Needed: 200,000 wheel bodies a year for a small indoor toy vehicle. Each carries a rubber tyre and also works a sliding bar beside it. Distances run outward from the gearbox's outer face, along the axle.

- Axle: steel, 2.0 mm diameter, knurled, standing out 5.0 mm.
- Tyre: 20 mm outside diameter, 4 mm wide, its middle at 4.0 mm. It is made to suit this part, must not slip round or walk off, and is fitted from the gearbox side.
- Bar: acetal, 2 mm thick, from 6.6 to 8.6 mm, with an upright slot 2.1 mm wide. It must be moved 1.5 mm each way once a turn.
- The part must not touch the gearbox or the body of the bar.
- Torque up to 14 mN m at 350 rpm; the bar can push back with 9.3 N.

The crank pin rubs in the bar's slot at every turn, so the whole hub is moulded in acetal with the pin as part of it. The bar is acetal too, and the two wear and squeak if they run dry, so the pin needs a dab of grease at assembly, kept off the tyre.

The pin is 2 mm across, 1.5 mm off centre and 2.7 mm long, which takes it right through the bar. With 9.3 N at the bar's middle, 1.6 mm from the hub's face, its root sees 19 MPa.

The boss has a 1.96 mm blind bore, pressed on the knurl, and ends 0.2 mm short of the gearbox. Its walls are 1.1 mm.

The rim is 16 mm across, which leaves 2 mm for rubber. A 17.4 mm flange stops the tyre on the outside. Eight lugs, 0.6 mm high, carry the torque into the tyre and hold it against the flange. Rim and web are about 1 mm thick, so they cool evenly.

The lugs would be trapped behind the flange in a simple two-part mould. Eight gaps in the flange, 1.8 mm wide, let the mould reach them without slides.

The part in build123d (millimetres):

```python
"""Wheel hub. Z runs outward along the axle from the gearbox's middle; the gearbox's outer face is at z = 4.5."""

import math
from build123d import *

WALL = 1.0
DRAFT = 0.7
PEG_GRIP = 0.04
PLAY = 0.2  # by which a gap in the flange is wider than its lug, on each side
TYRE_W = 4
WHEEL_RIM_D = 16
TRACK = 57.4
RIM_FLANGE = 0.7
RIM_LUGS = 8
RIM_LUG_W = 1.4
RIM_LUG_L = 1.9
GEARBOX_X = 20.2
GEARBOX_HALF = 4.5
AXLE_D = 2
AXLE_L = 14
WHEEL_FACE = (TRACK + TYRE_W) / 2 - GEARBOX_X
CRANK_THROW, CRANK_PIN_D = 1.5, 2
BAR_X = 32.3
BAR_T = 2


def lean(height, taper=DRAFT):
    return abs(height) * math.tan(math.radians(taper))


def post(at, d, z0, z1, taper=0.0, tip=0.0):
    """A round post or hole from z0 to z1, d across at z1 and wider toward z0 by the taper, with a chamfer at its tip."""
    r, back = d / 2, math.copysign(tip, z1 - z0)
    end = [(r, z1 - back), (r - tip, z1)] if tip else [(r, z1)]
    return turned([(0, z0), (r + lean(z1 - z0, taper), z0), *end, (0, z1)], at)


def turned(profile, at=(0, 0)):
    """A profile of radius and height, revolved about an upright axis."""
    with BuildPart() as body:
        with BuildSketch(Plane(origin=(*at, 0), x_dir=(1, 0, 0), z_dir=(0, -1, 0))):
            Polygon(*profile, align=None)
        revolve(axis=Axis((*at, 0), (0, 0, 1)))
    return body.part


def bore(at, d, mouth, end, lead=0.3):
    """A hole with a lead-in at its mouth."""
    r, deep = d / 2, math.copysign(lead, end - mouth)
    return turned([(0, mouth), (r + lead, mouth), (r, mouth + deep), (r, end), (0, end)], at)


def round_rim(inside, outside, width, z0, z1):
    """A ring of blocks, one at each of the rim's lugs; inside and outside are measured from the rim."""
    with BuildPart() as blocks:
        with BuildSketch(Plane.XY.offset(z0)):
            with PolarLocations((WHEEL_RIM_D + inside + outside) / 2, RIM_LUGS, 180 / RIM_LUGS):
                Rectangle(outside - inside, width)
        extrude(amount=z1 - z0)
    return blocks.solids()


def rim_lugs():
    """They carry the drive into the tyre, and keep it against the flange."""
    return round_rim(-0.5, RIM_FLANGE - 0.1, RIM_LUG_W, WHEEL_FACE - TYRE_W, WHEEL_FACE - TYRE_W + RIM_LUG_L)


def rim_notches():
    """The mould reaches the lugs through these gaps in the flange."""
    return round_rim(-0.1, 2, RIM_LUG_W + 2 * PLAY, WHEEL_FACE - TYRE_W + RIM_LUG_L, WHEEL_FACE)


r, inner, flange = WHEEL_RIM_D / 2, WHEEL_FACE - TYRE_W, WHEEL_FACE - WALL
with BuildPart() as hub:
    add(turned([(0, WHEEL_FACE), (r + RIM_FLANGE, WHEEL_FACE), (r + RIM_FLANGE, flange), (r, flange), (r, inner), (r - 1.1, inner), (r - 1.2, flange), (0, flange)]))
    add(rim_lugs())
    add(rim_notches(), mode=Mode.SUBTRACT)
    add(post((0, 0), AXLE_D + 2.2, flange, GEARBOX_HALF + 0.2, 1))
    add(post((0, CRANK_THROW), CRANK_PIN_D, WHEEL_FACE, BAR_X + BAR_T / 2 + 0.1 - GEARBOX_X, tip=0.2))
    add(bore((0, 0), AXLE_D - PEG_GRIP, GEARBOX_HALF + 0.2, AXLE_L - GEARBOX_HALF), mode=Mode.SUBTRACT)

result = hub.part
```
